When a toaster's lever is down, an electromagnet holds the carriage through this piece, against a spring that pulls up with 10.3 N; a reserve of half as much again is wanted. The magnet has two flat poles, each 9 × 4 mm, with their 4 mm sides in line and their centres 14 mm apart. Midway between them, a 3 mm plastic peg hangs from the carriage, with 3.5 mm between the shelf above and its 5 mm head below, and the piece must settle flat on both poles although the carriage may tilt slightly. Across the line of the poles there is 6 mm of room on either side of the peg. The air is warm and dry, and 200,000 are made a year.

The piece has to carry magnetic flux from pole to pole, so it is low-carbon steel, DC01: a flat plate 10.5 × 22 × 3 mm, stamped, tumbled and zinc plated. It overlaps the poles by 0.75 mm at the sides and 2 mm at the ends, so a small shift costs no pole area.

A 3.5 mm hole on the 3 mm peg, and 0.5 mm of free height, let it tilt and lie flat by itself.

The hole leaves the narrowest path, 7 × 3 = 21 mm². Holding 15.5 N on 72 mm² of poles takes about 0.74 T there, or 0.74 × 36 / 21 = 1.3 T beside the hole. That is below the steel's saturation at about 1.8 T, so 3 mm is thick enough.

CAD program (OpenSCAD, mm):

```openscad
// Keeper.

$fn = 96;

keeper = [10.5, 22, 3];
keeper_peg = 3;
corner_r = 1.5;
eps = 0.01;

difference() {
    linear_extrude(keeper[2])
        offset(r = corner_r)
            square([keeper[0] - 2 * corner_r, keeper[1] - 2 * corner_r], center = true);

    translate([0, 0, -eps])
        cylinder(d = keeper_peg + 0.5, h = keeper[2] + 2 * eps);
}
```
